- Holds one side of the brush guard under a robot vacuum. The owner slides it with a fingertip.
- Datum: the edge it catches on, at the top face of a fixed plate 1.8 mm thick; x outward, z up. The plate's window runs from x = -9.4 to 0 and is 7.2 mm wide.
- The guard's own plate lies under it, z = -1.8 to -3.5, with a 5 mm slot from x = -21.4 to -2.5, widened to 7.2 mm between x = -12 and -7.6.
- Below that is a pocket 8.6 mm wide, x = -21.1 to 3.4, open downward. Keep above z = -10.
- A spring of 3.7 mm outside lies along x at z = -5.4. At rest it ends at x = -11.6 and pushes outward with 3 N, rising by 0.9 N/mm.
- The guard must click shut by itself. Allow a 10 N pull on each latch.
- Dust, hair, wet floors. 400,000 a year.

Slider, hook, spring seat and finger grip are one acetal moulding, because acetal slides dry on the guard and does not mind water.

The hook laps over the plate's edge by 2.4 mm. The latch can move 2.8 mm before it meets the window's inner end, so it clears by 0.4 mm. That takes 3 to 6 N. The hook's top slopes, so pressing the guard up pushes the latch aside until it clicks.

A 10 N pull acts about 6 mm from the middle of the stem, which is 4 by 4.6 mm: 60 / 12.3 = 5 MPa. The neck between the hook's inner corner and the bevel behind it is thinner, 2.2 by 4.6 mm, and the pull acts about 4.5 mm from its middle: 45 / 3.7 = 12 MPa. Acetal yields at about 60 MPa, so the neck holds, even if the sharp corner doubles the stress.

Two wings above the guard's plate keep the latch in its slot. They pass only through the widened part, which the latch cannot reach once the guard is on. A small peg enters the spring's end. The mould parts along the latch's middle plane, so the whole side profile is formed without slides.

The part in FreeCAD (millimetres):

```python
"""Latch. Drawn in its profile: x outward, y up (the brief's z). The brief's datum lies at x = 58.6, y = 14.8; z = 0 is the latch's middle plane."""

import math

import FreeCAD as App
import Part
from FreeCAD import Vector

DRAFT = 0.6
FLANGE_Z = 13
LATCH_OUT = 62
LATCH_NUB = 47
LATCH_STEM = 56


def polygon(points, z=0):
    corners = [Vector(x, y, z) for x, y in points]
    return Part.Face(Part.makePolygon(corners + corners[:1]))


def rect(x0, x1, y0, y1):
    return [(x0, y0), (x1, y0), (x1, y1), (x0, y1)]


def plate(points, z0, z1):
    return polygon(points, z0).extrude(Vector(0, 0, z1 - z0))


def drafted_slide(height):
    """The L-shaped slide from z = 0 up to height; it narrows upward, with a conical inner corner."""
    d = height * math.tan(math.radians(DRAFT))
    x0, x1, x2 = LATCH_NUB, LATCH_NUB + 4, LATCH_OUT - 0.4
    y0, y1, y2 = 7, 9.5, 11.1

    base = [(x0, y0), (x1, y0), (x1, y1), (x2, y1), (x2, y2), (x0, y2)]
    b = [Vector(x, y, 0) for x, y in base]
    corner = b[2]

    # the inner corner ends in an arc at the top, from t[2] to t[3]
    top = [
        (x0 + d, y0 + d), (x1 - d, y0 + d), (x1 - d, y1), (x1, y1 + d),
        (x2 - d, y1 + d), (x2 - d, y2 - d), (x0 + d, y2 - d),
    ]
    t = [Vector(x, y, height) for x, y in top]
    middle = corner + Vector(-d * math.sqrt(0.5), d * math.sqrt(0.5), height)

    top_edges = [
        Part.LineSegment(t[0], t[1]).toShape(),
        Part.LineSegment(t[1], t[2]).toShape(),
        Part.Arc(t[2], middle, t[3]).toShape(),
        Part.LineSegment(t[3], t[4]).toShape(),
        Part.LineSegment(t[4], t[5]).toShape(),
        Part.LineSegment(t[5], t[6]).toShape(),
        Part.LineSegment(t[6], t[0]).toShape(),
    ]
    sides = [
        (b[0], b[1], t[1], t[0]),
        (b[1], b[2], t[2], t[1]),
        (b[2], b[3], t[4], t[3]),
        (b[3], b[4], t[5], t[4]),
        (b[4], b[5], t[6], t[5]),
        (b[5], b[0], t[0], t[6]),
    ]
    faces = [polygon(base), Part.Face(Part.Wire(top_edges))]
    faces += [Part.Face(Part.makePolygon([*side, side[0]])) for side in sides]
    faces.append(Part.LineSegment(corner, t[2]).toShape().revolve(corner, Vector(0, 0, -1), 90))
    return Part.makeSolid(Part.Shell(faces))


slide = drafted_slide(4)
latch = slide.fuse(slide.mirror(Vector(0, 0, 0), Vector(0, 0, 1))).removeSplitter()

stem = plate([(LATCH_STEM - 4, 10), (LATCH_STEM, 10), (LATCH_STEM, 15), (LATCH_STEM + 5, 15), (LATCH_STEM + 5, 15.4), (LATCH_STEM + 1.5, 20.4), (LATCH_STEM - 1, 20.4), (LATCH_STEM - 1, 17), (LATCH_STEM - 4, 15)], -2.3, 2.3)
wings = plate(rect(LATCH_STEM - 4, LATCH_STEM, FLANGE_Z + 0.15, FLANGE_Z + 1.5), -3.4, 3.4)  # wings keep it in the guard
nub = plate(rect(LATCH_NUB - 2, LATCH_NUB + 1, 8.4, 10.4), -1, 1)

for piece in (stem, wings, nub):
    latch = latch.fuse(piece).removeSplitter()

result = latch
Part.show(result)
```
